Between the 3 mm inner sheet and the outer skin of a combat robot's rear wall there is a 6.35 gap for a layer that soaks up blows; one is needed a year. The wall is 609.7 wide and runs from 100 below axle height to 97.85 above; from its middle at axle height, seen from outside, bosses of 11.9 cross the gap at (±180, ±76.8) and (±280.8, 41), a 5 mm hex key enters at (−96, 33) between two 9.5 screw heads 21 to either side, 20 mm collars sit at (20, 43) and (−40, −12), and a 46 mm aerial at (190, 13). Fingers must get under the deck at the top edge, about 95 either side of the middle, and the hall's temperature may differ by 30 K from the workshop's.

The layer should give under a blow and spring back, so it is polycarbonate, in 6.35 sheet to fill the gap. It weighs 0.9 kg; aluminium would weigh 2.0 kg.

Polycarbonate grows about 0.07 mm per metre and kelvin. At the outermost bosses, 281 from the middle, 30 K moves it 0.6 mm. The boss holes are 14, with 1.05 all round, so the sheet still has over 0.4 left for the frame's scatter. It has no screws of its own: the bosses locate it and the two metal sheets hold it in.

The router cuts the rest in the same set-up: 12 for the key and each screw head, 22 for the collars and 48 for the aerial. Two finger notches, 60 wide and 15 deep, open in the top edge. Their inside corners have a 6 mm radius, which a router bit can follow.

The part in CadQuery (millimetres):

```python
"""Middle rear."""

import cadquery as cq

SIDES = (1, -1)
TYRE_D = 254
AXLE_Z = TYRE_D / 2
TUBE = 25.4
FRAME_W = 587
FRAME_H = 179
FRAME_TOP = AXLE_Z + FRAME_H / 2
RAIL_X = (FRAME_W - TUBE) / 2
RAIL_RISE = (FRAME_H - TUBE) / 2
INNER, MIDDLE, SKIN = 3, 6.35, 2
WALL = INNER + MIDDLE + SKIN
BODY_W = FRAME_W + 2 * WALL
BODY_H = 200
DECK_Z = FRAME_TOP + SKIN + MIDDLE
WALL_FOOT, WALL_TOP = -BODY_H / 2, DECK_Z - AXLE_Z  # from the axles' height
CORNER_R = 2
END_BOLT_X = 180
POST_BOLT_RISE = 41
BOSS_ROOM = 14
GRIP_X, GRIP_W, GRIP_H, GRIP_R = 95, 60, 15, 6  # finger notches under the deck's rear edge
SWITCH_AT = (-96, 33)
SWITCH_SCREWS = 42
KEY_HOLE = 12
PANEL_ROOM = 22
HEAD_ROOM = 12
LAMP_AT = (20, 43)
CHARGE_AT = (-40, -12)
REAR_AERIAL_AT = (190, 13)
AERIAL_D = 46


def pair(wide, about=(0, 0)):
    return [(about[0] + i * wide / 2, about[1]) for i in SIDES]


def holes(d, points):
    return [(x, y, d) for x, y in points]


END_BOLTS, END_LUG_BOLTS = pair(2 * END_BOLT_X, (0, -RAIL_RISE)), pair(2 * END_BOLT_X, (0, RAIL_RISE))
POST_BOLTS = pair(2 * RAIL_X, (0, POST_BOLT_RISE))
SWITCH_FIXINGS = pair(SWITCH_SCREWS, SWITCH_AT)
END_BOSSES = END_BOLTS + POST_BOLTS + END_LUG_BOLTS
REAR_ROOMS = [(*SWITCH_AT, KEY_HOLE), (*REAR_AERIAL_AT, AERIAL_D + 2), *holes(PANEL_ROOM, [LAMP_AT, CHARGE_AT])]
GRIP_NOTCHES = [(s * GRIP_X, WALL_TOP, GRIP_W, 2 * GRIP_H, GRIP_R) for s in SIDES]
LOW_H, LOW_RISE = WALL_TOP - WALL_FOOT, (WALL_TOP + WALL_FOOT) / 2  # the walls that end under the deck
wide = BODY_W
high = LOW_H
thick = MIDDLE
drillings = holes(BOSS_ROOM, END_BOSSES) + holes(HEAD_ROOM, SWITCH_FIXINGS) + REAR_ROOMS
windows = GRIP_NOTCHES
middle = (0, LOW_RISE)
corner = CORNER_R

plate = cq.Workplane("XY").center(*middle).rect(wide, high).extrude(thick).edges("|Z").fillet(corner)
for x, y, w, h, r in windows:
    plate = plate.cut(cq.Workplane("XY").center(x, y).rect(w, h).extrude(thick).edges("|Z").fillet(r))
for x, y, d in drillings:
    plate = plate.cut(cq.Workplane("XY").center(x, y).circle(d / 2).extrude(thick))

result = plate
```
